The long member of a ladling arm carries a cup of molten aluminium at its nose and hides the chain that tips it. X runs from the nose axis to the elbow axis, 1,185 mm.

- At both axes a round steel housing, 112 diameter and 84 long, is welded on.
- A 32 mm bush crosses at X 861 and is welded in; the member hangs from it and the elbow.
- The chain runs inside, 82 high and 20 wide, round both axes. Its tensioner, 100 long, sits at X 560 and travels with the chain; it must be reachable. The cover there has M5 screws on 342 x 60.
- On top, a 78 x 68 steel pad, welded on at X 277, and M5 fixings at X 546, 18 to each side of the middle, and at X 800, 17 from the middle on the side away from the cover.
- Load: 10 kg at the nose; the chain can pull 6.9 kN.
- Heat and splashes; 200 a year.

The chain decides the section. It is 82 mm high, and a standard 100 x 80 x 3 tube leaves 94 inside. Strength follows by itself: 10 kg at 861 mm is 84 N m, under 3 MPa, and a stalled chain adds about 20 at the weakest place, the window. So plain S235 will do, and 3 mm is thick enough to weld and to hold blind rivet nuts.

The tube is sawn to length, then both ends are coped to the 112 mm circle. The walls wrap round the housings and give the weld a long seam. A 32.2 mm hole through both sides takes the bush on the tube's middle line, where the bending stress is least.

The window at X 560 is 316 x 60 with 10 mm corners, which leaves 108 mm to each side of the tensioner for its travel. It sits in the side wall about the middle, so it leaves the top and bottom walls alone. Seven countersunk holes take M5 rivet nuts. Painting waits until the arm is welded.

The part in build123d (millimetres):

```python
"""Forearm tube. X runs from the nose axis to the elbow axis, Y up, Z toward the cover; the tube's middle line lies at Z 64."""

import math
from build123d import *

RIVET_NUT = (7.1, 10, 11.5)  # M5, countersunk: hole, head and length
DE = 324
EF = 1185
CLIP_TAB = 17
TUBE, TUBE_WALL, TUBE_R, TUBE_Z = (100, 80), 3, 6, 64  # height and width, wall, corner radius, Z of the middle line
END_D = 112
PIN_BUSH = 32
ACCESS_X = 560
ACCESS_SCREWS = (342, 60)
ACCESS_WINDOW = (316, 60)
GLAND_X = 568
GLAND_SCREWS = (22, 36)
FOREARM_CLIP_X = 800


def grid(dx, dy, at=(0, 0)):
    return [(at[0] + i * dx / 2, at[1] + j * dy / 2) for i, j in ((-1, -1), (1, -1), (1, 1), (-1, 1))]


DOWN = (Align.CENTER, Align.CENTER, Align.MAX)
FLIP = Rot(180, 0, 0)
FACING = {"+X": Rot(0, 90, 0), "-X": Rot(0, -90, 0), "+Y": Rot(-90, 0, 0), "-Y": Rot(90, 0, 0), "+Z": Rot(0, 0, 0), "-Z": FLIP}


def facing(way, x=0, y=0, z=0):
    """A place on a face that looks this way: holes go in against it, and screws stand on it."""
    return Pos(x, y, z) * FACING[way]


def on_face(way, z, points):
    return [facing(way, x, y, z) for x, y in points]


def bore(d, depth):
    Cylinder(d / 2, depth, align=DOWN, mode=Mode.SUBTRACT)


def rivet_nut_hole(through):
    bore(RIVET_NUT[0], through)
    Cone(RIVET_NUT[0] / 2, RIVET_NUT[1] / 2, (RIVET_NUT[1] - RIVET_NUT[0]) / 2, align=DOWN, mode=Mode.SUBTRACT)


TUBE_TOP = TUBE[0] / 2
TUBE_FRONT = TUBE_Z + TUBE[1] / 2
TUBE_START = math.sqrt((END_D / 2) ** 2 - (TUBE_TOP - TUBE_WALL) ** 2)
ACCESS_HOLES = grid(*ACCESS_SCREWS, (ACCESS_X, 0))
GLAND_BRACKET_HOLES = [facing("+Y", GLAND_X - GLAND_SCREWS[0], TUBE_TOP, TUBE_Z + way * GLAND_SCREWS[1] / 2) for way in (-1, 1)]
FOREARM_CLIP_HOLE = facing("+Y", FOREARM_CLIP_X, TUBE_TOP, TUBE_Z - CLIP_TAB)
RIVET_NUT_HOLES = [*on_face("+Z", TUBE_FRONT, ACCESS_HOLES), *GLAND_BRACKET_HOLES, FOREARM_CLIP_HOLE]

with BuildPart() as tube:
    with BuildSketch(Plane.YZ.offset(TUBE_START)):
        with Locations((0, TUBE_Z)):
            RectangleRounded(*TUBE, TUBE_R)
            RectangleRounded(TUBE[0] - 2 * TUBE_WALL, TUBE[1] - 2 * TUBE_WALL, TUBE_R - TUBE_WALL, mode=Mode.SUBTRACT)
    extrude(amount=EF - 2 * TUBE_START)
    with Locations((0, 0, TUBE_FRONT), (EF, 0, TUBE_FRONT)):
        bore(END_D, TUBE[1])
    with Locations((EF - DE, 0, TUBE_FRONT)):
        bore(PIN_BUSH + 0.2, TUBE[1])
    with BuildSketch(Plane.XY.offset(TUBE_FRONT)):
        with Locations((ACCESS_X, 0)):
            RectangleRounded(*ACCESS_WINDOW, 10)
    extrude(amount=-TUBE_WALL, mode=Mode.SUBTRACT)
    with Locations(*RIVET_NUT_HOLES):
        rivet_nut_hole(TUBE_WALL)

result = tube.part
```
